A stacker's mast is clamped between two steel cheeks on its chassis. Both are weldments, so the gap on each side varies round a nominal 2 mm. This part fills it.

- The faces overlap from 35 to 100 mm forward of the mast's rear edge, at heights from 76 to 790 mm. Below 150 mm the cheek reaches further back.
- Four M12 screws cross the gap 70 mm forward of that edge, at heights of 115, 290, 650 and 750 mm. Their holes are 14.5 mm in the cheeks and tapped in the mast.
- Two 16 mm dowels cross it on the same line, at 145 and 700 mm.
- The screws' clamping force passes through the part. Side loads go through the dowels.
- The fitter finds the right thickness by trial, with the heavy mast already standing and its screws in place. The part can only enter from the rear.
- It stays in place for the truck's life in a dry hall, and it can't be repainted there.

400 a year.

The fitter has to swap this with the screws in place, so every hole becomes a slot that is open toward the front. The shim then slides in from the rear past screws and dowels. The screw slots are 14.5 mm wide, and the dowel slots 18, which leaves 1 mm on each side of a dowel.

It is 56 mm wide, 78 at its tab, and 685 long, so one piece serves all four screws and reaches 25 mm past the outer two. Behind each screw slot about 21 mm of solid strip remains and holds the shim together. Between the closest slots, at 115 and 145 mm, 13.75 mm of metal is left to carry the clamping force.

With a plain rear edge the fitter can't pull the shim out again for the next trial: that edge lies 7 mm inside the gap, with nothing to grip. So a tab at mid-height, 30 mm wide, reaches 22 mm back from it and stands 15 mm out of the gap. The tab still lies flat on the mast's side, so it also has an 8 mm hole, centred 8 mm from its end, where a hook can pull it.

Galvanised sheet of 2 mm has an even thickness and needs no paint, which would creep under the screws. Laser cutting makes other thicknesses from the same drawing.

The model, in OpenSCAD:

```openscad
// Mast shim. Its slots let it be changed without taking the screws out

$fn = 96;

MAST_JOINT_X = 70;  // forward of the mast's rear edge, which is x = 0; z is the height
MAST_SCREWS = [for (z = [115, 290, 650, 750]) [MAST_JOINT_X, z]];
MAST_SCREW_HOLE = 14.5;  // ISO 273 coarse, for the two weldments' tolerance
MAST_DOWELS = [for (z = [145, 700]) [MAST_JOINT_X, z]];
MAST_DOWEL_D = 16;
SHIM_T = 2;  // picked to fill the gap between each cheek and the mast
SHIM_W = 56;
SHIM_END = 25;
SHIM_TAB = [22, 30];  // the tab's reach and width, 15 of it out of the gap
HOOK_HOLE = [8, 8];  // the hole's diameter and distance from the tab's end

x = MAST_SCREWS[0][0];
low = MAST_SCREWS[0][1];
high = MAST_SCREWS[len(MAST_SCREWS) - 1][1];

module rounded_rectangle(size, r) {
    offset(r = r)
        square([size[0] - 2 * r, size[1] - 2 * r], center = true);
}

// open at the shim's front edge
module slots(spots, width) {
    for (spot = spots)
        translate(spot)
            hull() {
                circle(d = width);
                translate([SHIM_W, 0]) circle(d = width);
            }
}

module shim_profile() {
    difference() {
        union() {
            translate([x, (low + high) / 2])
                rounded_rectangle([SHIM_W, high - low + 2 * SHIM_END], 3);
            translate([x - SHIM_W / 2, (low + high) / 2])
                rounded_rectangle([2 * SHIM_TAB[0], SHIM_TAB[1]], 3);  // the tab; its front half lies within the shim
        }
        translate([x - SHIM_W / 2 - SHIM_TAB[0] + HOOK_HOLE[1], (low + high) / 2])
            circle(d = HOOK_HOLE[0]);
        slots(MAST_SCREWS, MAST_SCREW_HOLE);
        slots(MAST_DOWELS, MAST_DOWEL_D + 2);
    }
}

rotate([90, 0, 0])
    linear_extrude(height = SHIM_T, center = true)
        shim_profile();
```
